This lid closes a slide-in battery pack and must lock it in a small quadcopter until a thumb releases it; 300,000 a year. From the rim of the tray, 21 mm wide outside and 18.7 mm inside, and from the pack's nose, 46.4 mm ahead of its tail, the cell's top lies 1.0 mm down and needs that room to swell, a protection board 5.6 mm down and a charger board 2.8 mm down (with a charging socket on it, 7.5 mm wide and 2.45 mm high, that begins 0.6 mm from the nose) have to be held in place, and the charger's lamp must show 9.65 mm from the nose, 2.1 mm off centre. The craft's bay has its roof 1.4 mm up, with a channel 13.5 mm wide to 2.05 mm and one 9.7 mm wide to 2.6 mm; its tail wall stands from 42.4 to 43.4 mm, with an open notch 9.7 mm wide behind it for the thumb.

The lock can be part of the lid if the plastic springs, so plate and latch are one ABS moulding, welded to the tray.

Two slots free a tongue 9.2 mm wide. It starts in a root thickened to 1.8 mm and thins to 1.1 mm at the tail. Its barb stands 0.5 mm above the channel's roof and catches 0.1 mm inside the tail wall. A 25° slope lets it ride in by itself.

The tongue's underside rises by 1.25 mm toward the tail. Pressed all the way, it lands on the tray's rim and never enters the cell's 1 mm. The thumb tab stands up in the notch.

Underneath, two ribs reach down to the protection board, and a post and a low pad hold the charger. A 1.2 mm hole shows the lamp, and shallow side ribs place the lid for welding.

The weld is ultrasonic, and the tray's rim is flat. A flat lid would touch it over the rim's whole 1.15 mm, and melt late and in patches. So a pointed ridge, 0.3 mm high and 0.6 mm wide at its foot, runs under the plate along the middle of the rim; it melts first, and spreads into a film of about 0.08 mm. It leaves out the openings in the tray's nose, and ends 0.4 mm before the tongue's slots, to keep the melt out of them. Until it melts, the lid stands 0.3 mm high, and the side ribs still reach 0.3 mm into the tray.

The part in CadQuery (millimetres):

```python
"""Battery lid, drawn where it sits in the craft: the tray's rim lies at z = 16.85, the pack's nose at y = -9.5 and its tail toward +y."""

import math
import cadquery as cq

WALL = 1
STOUT = 1.15  # wall of the pieces that take knocks: camera and battery case
DRAFT = 1
PLAY = 0.1
BOARD_T = 0.8
PACK_W, PACK_FRONT, PACK_TAIL, PACK_BOW = 21, -9.5, 36.9, 0.8
PACK_TOP = 18
PACK_PLAY = 0.25
PACK_RIM = PACK_TOP - STOUT
PACK_LEAD = (0.7, 1.3)  # lead-in all round its nose, across and along
TAB_W = 9.2
TAB_Y = (34.1, 37.8)
TAB_TOP = 22.5
LATCH_ROOT, LATCH_CATCH, LATCH_TRAVEL = 22.5, 0.5, 1.25  # the tab comes down on the tray's rim
SPINE_W, SPINE_FROM, SPINE_TOP, LATCH_TOP = 13, 12, 18.65, 19.2  # the lid is thickened at the latch's root, and the tongue rises from there
NOTCH_Y = TAB_Y[0] - 0.2
LATCH_ROOF = LATCH_TOP + PACK_PLAY
CELL, CELL_Y = (17, 33, 7), 18.25
CELL_FRONT = CELL_Y - CELL[1] / 2
PROTECTION_Y = -8.2
PROTECTION_Z = 10.45
PROTECTION_TOP = PROTECTION_Z + BOARD_T
CHARGER_Z = 13.25
CHARGER_TOP = CHARGER_Z + BOARD_T
CHARGE_LAMP = (2.1, 8.35)
USB = (7.5, 5, 2.45)
RIDGE = (0.6, 0.3, 0.04)  # for the ultrasonic weld: width at its foot, height, width at its tip
NOSE_OPEN = [(-8, -5.2), (-3.95, 3.95), (5.2, 8)]  # where contacts and charging socket leave the tray's nose no rim


def level(z):
    return cq.Workplane("XY", origin=(0, 0, z))


def block(x, y, z0, z1, draft=0):
    """A rib or pocket over the ranges x and y at z0, which narrows by its draft on the way to z1."""
    return level(z0).center(sum(x) / 2, sum(y) / 2).rect(x[1] - x[0], y[1] - y[0]).extrude(z1 - z0, taper=draft)


def post(at, d, z0, z1, draft=DRAFT):
    """A boss or core pin, d across at z0, which narrows by its draft on the way to z1."""
    return level(z0).center(*at).circle(d / 2).extrude(z1 - z0, taper=draft)


def pair(shape):
    return shape.mirror("YZ", union=True)


def pack_outline(z, inset=0):
    """The case's outline at height z, with the lead-in at its nose's corners and its tail bowed out."""
    half, turn = PACK_W / 2, 2 * math.atan(2 * PACK_BOW / PACK_W)
    corners = [(half - PACK_LEAD[0], PACK_FRONT), (half, PACK_FRONT + PACK_LEAD[1]), (half, PACK_TAIL - PACK_BOW)]
    normals = [
        cq.Vector(0, -1, 0),
        cq.Vector(PACK_LEAD[1], -PACK_LEAD[0], 0).normalized(),
        cq.Vector(1, 0, 0),
        cq.Vector(math.sin(turn), math.cos(turn), 0),
    ]
    moved = []
    for (x, y), a, b in zip(corners, normals, normals[1:]):
        shift = (a + b) * (inset / (1 + a.dot(b)))
        moved.append((x - shift.x, y - shift.y))
    (x0, y0), (x1, y1), (x2, y2) = moved
    return (
        level(z)
        .moveTo(x0, y0)
        .lineTo(x1, y1)
        .lineTo(x2, y2)
        .threePointArc((0, y2 + PACK_BOW * x2 / half), (-x2, y2))
        .lineTo(-x1, y1)
        .lineTo(-x0, y0)
        .close()
    )


def across(corners, width):
    """A profile of corners (y, z), drawn across the middle."""
    return cq.Workplane("YZ").polyline(corners).close().extrude(width / 2, both=True)


def pack_lead(z, way):
    """What the lead-in takes off the nose at the face z; way points into the case."""
    rise, run = PACK_LEAD
    return across([(PACK_FRONT - run, z), (PACK_FRONT + run, z), (PACK_FRONT - run, z + 2 * way * rise)], PACK_W + 2)


def ridge_outline(z, width):
    """The outer edge of a ridge of that width along the middle of the tray's rim; with a negative width, its inner edge."""
    return pack_outline(z, (STOUT - width) / 2).val()


def ridge_body(side):
    """What lies within the ridge's outer edge (side 1) or its inner edge (side -1)."""
    tip, foot = ridge_outline(PACK_RIM - RIDGE[1], side * RIDGE[2]), ridge_outline(PACK_RIM, side * RIDGE[0])
    return cq.Workplane(obj=cq.Solid.makeLoft([tip, foot]))


catch, sole = NOTCH_Y - WALL - PLAY, PACK_RIM + LATCH_TRAVEL
lid = pack_outline(PACK_RIM).extrude(STOUT).cut(pack_lead(PACK_TOP, -1))
lid = lid.union(across([(SPINE_FROM - 2, PACK_TOP), (LATCH_ROOT + 4, PACK_TOP), (LATCH_ROOT + 4, SPINE_TOP), (SPINE_FROM, SPINE_TOP)], SPINE_W))

# two slots free the latch
slots = (
    level(PACK_RIM)
    .pushPoints([(s * (TAB_W + 1) / 2, LATCH_ROOT + 10) for s in (1, -1)])
    .slot2D(20, 1, 90)
    .extrude(SPINE_TOP - PACK_RIM)
)
lid = lid.cut(slots)
lid = lid.cut(block((-(TAB_W + 1) / 2, (TAB_W + 1) / 2), (LATCH_ROOT + 0.5, LATCH_ROOT + 20.5), PACK_RIM, SPINE_TOP))

# The tongue rises by its own travel, so that it never sinks into the room that the cell swells into
lid = lid.union(across([(LATCH_ROOT + 0.5, PACK_RIM), (TAB_Y[0] + 0.9, sole), (TAB_Y[1], sole), (TAB_Y[1], LATCH_TOP), (TAB_Y[0], LATCH_TOP), (LATCH_ROOT + 0.5, SPINE_TOP)], TAB_W))
tab = block((-TAB_W / 2, TAB_W / 2), TAB_Y, LATCH_TOP, TAB_TOP, DRAFT).faces(">Z").edges().fillet(0.35)
lid = lid.union(tab)
grooves = (
    level(TAB_TOP)
    .pushPoints([(s * 3.1, TAB_Y[0] + 1.6) for s in (1, -1)])
    .slot2D(2.6, 0.6, 90)
    .extrude(-0.25)
)
lid = lid.cut(grooves)
lid = lid.cut(block((STOUT - TAB_W / 2, TAB_W / 2 - STOUT), (TAB_Y[0] + STOUT, TAB_Y[1] - STOUT), sole, TAB_TOP - 1.4, DRAFT))

top = LATCH_ROOF + LATCH_CATCH  # the barb, with a lead-in of 25 degrees
lid = lid.union(across([(catch - 0.4 - (top - SPINE_TOP) / math.tan(math.radians(25)), SPINE_TOP), (catch, SPINE_TOP), (catch, top), (catch - 0.4, top)], TAB_W - 2))

inner = PACK_W / 2 - STOUT - 0.05
lid = lid.union(pair(block((inner - 1, inner), (2, 34), PACK_RIM, PACK_RIM - 0.6)))  # locate it for welding

# the ridge that melts into the seam, drawn as moulded
ridge = ridge_body(1).cut(ridge_body(-1))
for gap in NOSE_OPEN:
    ridge = ridge.cut(block(gap, (PACK_FRONT, PACK_FRONT + STOUT), PACK_RIM + 1, PACK_RIM - 1))
ridge = ridge.cut(block((-TAB_W / 2 - 1.4, TAB_W / 2 + 1.4), (PACK_TAIL - 2, PACK_TAIL), PACK_RIM + 1, PACK_RIM - 1))  # clear of the latch's slots
lid = lid.union(ridge)

lid = lid.union(pair(block((inner - 1.2, inner - 0.05), (PROTECTION_Y + 2, PROTECTION_Y + 6), PACK_RIM, PROTECTION_TOP + 0.05, DRAFT / 2)))  # hold the protection board down
lid = lid.union(block((-USB[0] / 2, USB[0] / 2), (PACK_FRONT, PACK_FRONT + STOUT), PACK_RIM, CHARGER_TOP + USB[2] + PLAY))  # these two hold the charger down
lid = lid.union(post((0, CELL_FRONT - 0.65), 1.1, PACK_RIM, CHARGER_TOP + 0.05))
lid = lid.cut(post((CHARGE_LAMP[0], PROTECTION_Y + CHARGE_LAMP[1]), 1.2, PACK_RIM, PACK_TOP, 0))  # the charging lamp shows here

result = lid
```
